An inspection camera tilts on two trunnions of 19.96 mm diameter, hardened and ground, and each turns in one of these bearings; 300 are needed a year. Measured from the floor of the hollow aluminium arm that holds it, the bearing has a 29 mm bore 3.5 mm deep, with a lip seal right behind it, and a part that turns with the camera begins 1.1 mm above the floor. The motion is slow and reverses often over 220°, gear teeth push with up to 100 N, and the place is greased and on the dry side of the seal.

Only 3.5 mm of depth is free beside the seal, too little for a rolling bearing of this bore with its own shoulder. A plain bush is enough: 100 N on 20 x 3.6 mm is 1.4 MPa, low for phosphor bronze on a hardened shaft.

The shank is 3.1 mm long and stops 0.4 mm short of the seal. A lip seal 6 mm wide may be 0.2 mm over its width; a 3.4 mm shank would then meet it 0.1 mm before the flange seats, while this one stays 0.2 mm clear. A 32 mm flange, 1 mm thick, seats on the arm's floor and serves as the thrust face, with 0.1 mm left to the turning part.

The bush is turned with a 29.04 mm outside and a 20.04 mm bore. It goes into the arm 0.04 mm tight, but with so thick a wall the bore closes by only about half of that, to about 20.02. This leaves 0.06 mm of running play, still close enough for so slow a motion.

The model, in build123d:

```python
"""Tilt bush. Carries the trunnion, on the dry side of its seal; the flange seats at z = 0."""

from build123d import *

LEAD = 0.5  # lead-in chamfer
PRESS = 0.02
TILT_BUSH = (20, 29, 4.1, 32, 1)  # the shank stays clear of a seal that is 0.2 over its width


def half_section(outline):
    """The face to revolve about z. Corners are (diameter, z) or (diameter, z, chamfer)."""
    corners, points = [Vector(c[0] / 2, 0, c[1]) for c in outline], []
    for k, corner in enumerate(corners):
        cut = outline[k][2] if len(outline[k]) > 2 else 0
        points += [corner + (corners[(k + n) % len(corners)] - corner).normalized() * cut for n in (-1, 1)] if cut else [corner]
    return Face(Wire.make_polygon(points))


bore, d, length, flange, thick = TILT_BUSH
bore, d = bore + 2 * PRESS, d + 2 * PRESS  # as turned; pressing closes both
with BuildPart() as bush:
    revolve(half_section([(bore, thick - length), (d, thick - length, 0.3), (d, 0), (flange, 0), (flange, thick), (bore, thick, LEAD)]), Axis.Z)

result = bush.part
```
